A steering reducer stands on a fixed plate and drives a ring gear below it. Please design the pinion on its shaft, 24 a year.

All depths count down from the reducer's flange. The shaft is 22 in diameter, from a shoulder at 12 to its end at 58, with a 6 mm key from 18 to 54 that stands 2.5 proud. An M8 thread in the shaft's end takes a button-head screw with a 28 × 3 washer.

The ring gear has 108 teeth, module 2.5, 20°, between depths 45 and 70, on a centre 162.5 away. A wheel bracket turns just below depth 70, so nothing may hang lower. The pinion goes in with the reducer through an 80 mm hole.

Torque at the pinion is 43 N m rated and 102 N m at peak, in both directions.

The centre distance leaves 22 teeth, with a tip diameter of 60 mm that passes the 80 mm hole. At peak the tooth force is 102 / 0.0275 = 3.7 kN. The teeth are 26 mm wide and mesh over 23 mm, which gives about 195 MPa at the root. C45 takes this unhardened; wear of the flanks is to be tested.

The gear lies well below the shaft's shoulder, so the pinion has a 40 mm hub above its teeth and is 56 mm long in all. Its top seats on the shoulder, and its lower end stands at 68, above the bracket.

Nothing may hang out below, so washer and screw head sit in a counterbore 30 mm wide and 9 mm deep. Its floor is 1 mm beyond the shaft's end, so the washer clamps the pinion and not the shaft.

The key takes 102 / 0.011 = 9.3 kN, about 103 MPa on its flank. Bore and rim are turned in one set-up, to run true; then the teeth are hobbed and the keyway is broached.

The part in build123d (millimetres):

```python
"""Pinion. Its lower end, at depth 68, lies on z = 0, and z points up to the reducer."""

import math
from build123d import *

LEAD_IN = 0.5
MODULE = 2.5
PINION_TEETH = 22
BACKLASH = 0.15
PINION_W, PINION_HUB_D, PINION_L, PINION_BORE, PINION_SINK = 26, 40, 56, 22, (30, 9)  # counterbore for the shaft's end screw and washer
KEY_W = 6
KEYWAY_RISE = 2.8
CUT = Mode.SUBTRACT
BOTH = (-1, 1)


def block(x0, x1, y0, y1, z0, z1, mode=Mode.ADD):
    """A box of the open part, by its faces."""
    with Locations(((x0 + x1) / 2, (y0 + y1) / 2, (z0 + z1) / 2)):
        Box(abs(x1 - x0), abs(y1 - y0), abs(z1 - z0), mode=mode)


def rod(d, z0, z1, points=((0, 0),), mode=Mode.ADD):
    """Upright cylinders of the open part."""
    with Locations(*[(x, y, (z0 + z1) / 2) for x, y in points]):
        Cylinder(d / 2, abs(z1 - z0), mode=mode)


def involute_gear(teeth):
    """20 degree teeth, one of them on +x."""
    pitch, pressure = MODULE * teeth / 2, math.radians(20)
    base, tip, root = pitch * math.cos(pressure), pitch + MODULE, pitch - 1.25 * MODULE
    start = max(base, root)

    def flank(r, middle, side):
        roll = math.acos(base / max(r, base))
        half = (math.pi * MODULE / 2 - BACKLASH) / (2 * pitch) + math.tan(pressure) - pressure - math.tan(roll) + roll
        return (r * math.cos(middle + side * half), r * math.sin(middle + side * half))

    edges, step = [], 2 * math.pi / teeth
    for k in range(teeth):
        edges += [Edge.make_three_point_arc(*[flank(r, k * step, side) for r in (start, (start + tip) / 2, tip)]) for side in BOTH]
        gap = [flank(start, k * step, 1), flank(start, (k + 1) * step, -1)]
        if root < start:
            gap[1:1] = [flank(root, k * step, 1), flank(root, (k + 1) * step, -1)]
        edges += [Edge.make_line(a, b) for a, b in [(flank(tip, k * step, -1), flank(tip, k * step, 1)), *zip(gap, gap[1:])]]
    return Face(Wire(edges))


def keyed_bore(d, z0, z1):
    """A bore of the open part, with its keyway on +x."""
    rod(d, z0, z1, mode=CUT)
    block(0, d / 2 + KEYWAY_RISE, -KEY_W / 2, KEY_W / 2, z0, z1, CUT)


with BuildPart() as pinion:
    with BuildSketch():
        add(involute_gear(PINION_TEETH))
    extrude(amount=PINION_W)
    rod(PINION_HUB_D, PINION_W, PINION_L)
    rod(PINION_BORE, 0, PINION_L, mode=CUT)
    chamfer(pinion.edges().group_by(Axis.Z)[-1], LEAD_IN)
    keyed_bore(PINION_BORE, 0, PINION_L)
    rod(PINION_SINK[0], 0, PINION_SINK[1], mode=CUT)

result = pinion.part
```
